A train of three gears runs in an oil-filled pocket on the side of a robot's wrist, and something has to close it. The wrist swings close to hot castings and fixtures and may brush against them.

Datum: the wrist's swing axis, on the outer face of a 1 mm gasket; x forward; mm.
- Housing's face: an oval from x −88 to 165, at its widest 162 high, at x 0. The cover should follow it.
- Pocket: a slot 90 wide, its ends centred at x 0 and x 100.
- Parts that stand out of the pocket: screw heads by 7 at x 0 and x 100; a turning hub, 42 across, by 5 and the screw in it by 12, at x 50.
- M5 threads in the housing at (−60, ±38), (0, ±68), (68, ±59) and (137, ±44.5).
- Oil-tight; 1,000 a year.

Because the gears' ends stand up to 12 mm out of the pocket, a flat plate won't do. The cover has to be a shell, and one that can take a knock. It is sand cast in A356 with one core. Only its joint face is milled and its screw holes counterbored.

The outline follows the housing's oval, so no ledge is left to catch on. From there the sides rise and round over into a crown 29 mm high, which slides off an obstacle. The hollow is about 22 mm deep. It clears the tallest screw by 10 mm and leaves nearly 7 mm of metal on top.

The hollow is much smaller than the outline, which leaves a broad land for the gasket and solid metal round the eight screws. Their heads sit in 10 mm counterbores and clamp 8 mm of cover, sunk into the curved surface, where little can catch on them.

The model, in build123d:

```python
"""Side cover. The origin is on the wrist's swing axis, 101 mm inward of the brief's datum: the joint face lies at y = -101 and the crown rises toward -y. x points forward and z up."""

import math
from collections import namedtuple
from build123d import *

ADD = Mode.ADD
CUT = Mode.SUBTRACT
CHEEK_RIGHT = -100
OVAL = [(-88, 0), (-80, 31), (-60, 58), (-32, 75), (0, 81), (34, 78), (70, 71), (105, 66), (135, 56), (156, 33), (165, 0)]  # outline of the side cover: x, half height
OVAL_CROWN = [(0, 0), (9, 1), (17, 6), (23, 15), (27, 28), (29, 44)]  # height, inset


def right(y=0, x=0, z=0):
    return Plane((x, y, z), x_dir=(1, 0, 0), z_dir=(0, -1, 0))


def mirrored(points):
    return [(x, side * y) for x, y in points for side in (1, -1)]


def turned(profile, at=Plane.XY, mode=ADD):
    """Revolves a profile of (diameter, height) about the plane's normal. An open profile is closed by a straight line between its ends."""
    with BuildSketch(Plane(at.origin, x_dir=at.x_dir, z_dir=-at.y_dir)) as half:
        Polygon(*dict.fromkeys((d / 2, z) for d, z in profile), align=None)
    return revolve(half.sketch, Axis(at.origin, at.z_dir), mode=mode)


def stepped(start, *steps):
    """One side of a profile: from the height start, each (diameter, height) runs to that height."""
    heights = [start, *(z for _, z in steps)]
    return [point for (d, z), last in zip(steps, heights) for point in ((d, last), (d, z))]


def drill(*groups):
    """Cuts groups of holes. Blind ones end in the drill's point."""
    for holes in groups:
        steps = [*([holes.sink] if holes.sink else []), (holes.d, holes.depth), *([(holes.core, holes.core_depth)] if holes.core else [])]
        side = [(d, -z) for d, z in stepped(-holes.clear, *steps)]
        with BuildPart(mode=Mode.PRIVATE) as tool:
            turned([(0, side[0][1]), *side, (0, side[-1][1] - 0.3 * side[-1][0] * holes.point)])
        add([place * tool.part for place in spots(holes)], mode=CUT)


def spots(holes):
    """The place of each screw or pin of a group."""
    return [holes.at.location * Pos(*p) for p in holes.points]


def oval(points, y, grow=0):
    """A closed curve through (x, half height), symmetric about z = 0, moved outward by grow."""
    loop = [Vector(x, y, h) for x, h in points] + [Vector(x, y, -h) for x, h in points[-2:0:-1]]
    ways = [(loop[(k + 1) % len(loop)] - loop[k - 1]).normalized() for k in range(len(loop))]
    return Wire([Edge.make_spline([p + Vector(-w.Z, 0, w.X) * grow for p, w in zip(loop, ways)], periodic=True, parameters=list(range(len(loop) + 1)))])


PITCH = {4: 0.7, 5: 0.8, 6: 1, 8: 1.25, 10: 1.5, 12: 1.75, 16: 2}
CLEARANCE = {4: 4.5, 5: 5.5, 6: 6.6, 8: 9, 10: 11, 12: 13.5, 16: 17.5}
HEAD = {4: (7, 3), 5: (8.5, 4), 6: (10, 5), 8: (13, 6), 10: (16, 8), 12: (18, 10), 16: (24, 14)}  # ISO 4762: head, key
Holes = namedtuple("Holes", "at points d depth sink point clear reamed core core_depth pitch", defaults=(None, 0, 0, False, 0, 0, 0))


def tapped(at, points, size, depth, pitch=None, **more):
    pitch = pitch or PITCH[size]
    return Holes(at, points, size, depth, point=1, core=round(size - pitch + 0.01, 1), core_depth=depth + math.ceil(2 * pitch), pitch=pitch, **more)


class Bolts(namedtuple("Bolts", "at points size length grip")):
    """Socket screws whose heads bear on a plane and which clamp a thickness of grip."""

    def passes(self, sink=0, clear=0):
        return Holes(self.at.offset(sink), self.points, CLEARANCE[self.size], sink + self.grip, (round(HEAD[self.size][0] + 1.6), sink) if sink else None, clear=clear)

    def taps(self):
        return tapped(self.at.offset(-self.grip), self.points, self.size, self.length - self.grip + max(2, math.ceil(1.5 * PITCH[self.size])))


GASKET = 1
OVAL_BOLTS = Bolts(right(CHEEK_RIGHT - GASKET - 8), mirrored([(-60, 38), (0, 68), (68, 59), (137, 44.5)]), 5, 20, 8 + GASKET)


def oval_dome(inset, lower):
    """The side cover's crowned shape, or with an inset the hollow under it."""
    shrunk = lambda step: [(38 + (x - 38) * (1 - step / 130), h * (1 - step / 80)) for x, h in OVAL]
    return Solid.make_loft([oval(shrunk(step + inset), CHEEK_RIGHT - GASKET - rise * lower) for rise, step in OVAL_CROWN])


COVER_HOLES = [OVAL_BOLTS.passes(22)]


def cover_room():
    return oval_dome(24, 0.8).translate((0, 1, 0))


with BuildPart() as cover:
    add(oval_dome(0, 1))
    add(cover_room(), mode=CUT)
    drill(*COVER_HOLES)

result = cover.part
```
